An 11 kg battery drops into an open bay at the back of a drone and rests with its front part on a bar that also keeps the bay's two side plates apart. The plates are 6 mm thick with 248 mm between them, and each has two 4.5 mm holes for M4 x 16 screws, 12 and 33.5 mm below the edge on which the pack lies; the plates end 62.5 mm below that edge. In a full-thrust climb without cargo the pack presses with 4.3 times its weight, about 470 N, and the bar might have to take all of it. Outdoor use, 40 a year, and every gram is carried in flight.

The pack needs an edge to lie on, and the side plates need a stiff tie with two screws at each end. A flat bar on edge does both: 248 mm long, 48.5 mm high and 8 mm thick, in 6061-T6.

Solid, it would be far stronger than 470 N asks, so I mill windows in two rows and leave three long bars joined by uprights. The top bar is 4.5 mm high. With the whole 470 N on the middle of one 50 mm window its local bending is 470 x 50 / 8 / 27 mm³ = 109 MPa, against about 240 at yield. The windows have nearly round ends, which suit the cutter and spare the corners.

The outermost windows stop 11 mm from the ends. That is enough for the 10 mm of M4 thread that an x 16 screw has left behind a 6 mm plate. The end holes are tapped in a jig, then the rail is anodised.

The model, in CadQuery:

```python
"""Cross rail, drawn flat: y is the height above the ground, and the pack lies on the edge at y = 447.5."""

import cadquery as cq

PLATE = 2.5
BELLY_Z, GAP = 385, 60
FLOOR_Z = BELLY_Z + PLATE
DECK_Z = FLOOR_Z + GAP
BAY_X = 124
RAIL_T = 8
RAIL_Z = (399, DECK_Z)
RAIL_ROWS, RAIL_COLUMNS = [(414, 21), (435.5, 15)], [(2, 37), (41, 91), (99, 113)]
RAIL_HOLES, RAIL_HOLE_D = [(39, 403), (39, 443.5)], 3
SIDES = (1, -1)


def both(points):
    """The points and their reflections across the centre plane."""
    return [(s * p[0], *p[1:]) for s in SIDES for p in points]


rail = (
    cq.Workplane("XY", origin=(0, RAIL_Z[0], 0))
    .box(2 * BAY_X, RAIL_Z[1] - RAIL_Z[0], RAIL_T, centered=(True, False, True))
    .faces(">Z")
    .workplane(origin=(0, 0, 0))
    .pushPoints(both(RAIL_HOLES))
    .hole(RAIL_HOLE_D)
)

for z, height in RAIL_ROWS:
    for x0, x1 in RAIL_COLUMNS:
        windows = (
            cq.Workplane("XY")
            .pushPoints(both([((x0 + x1) / 2, z)]))
            .rect(x1 - x0, height)
            .extrude(RAIL_T / 2, both=True)
            .edges("|Z")
            .fillet(min(x1 - x0, height) / 2 - 0.5)
        )
        rail = rail.cut(windows)

for s in SIDES:
    bores = (
        cq.Workplane("YZ", origin=(s * BAY_X, 0, 0))
        .pushPoints([(z, 0) for z, _ in RAIL_ROWS])
        .circle(4 / 2)
        .extrude(-s * (BAY_X - RAIL_COLUMNS[-1][1] + 2))
    )
    rail = rail.cut(bores)

result = rail
```
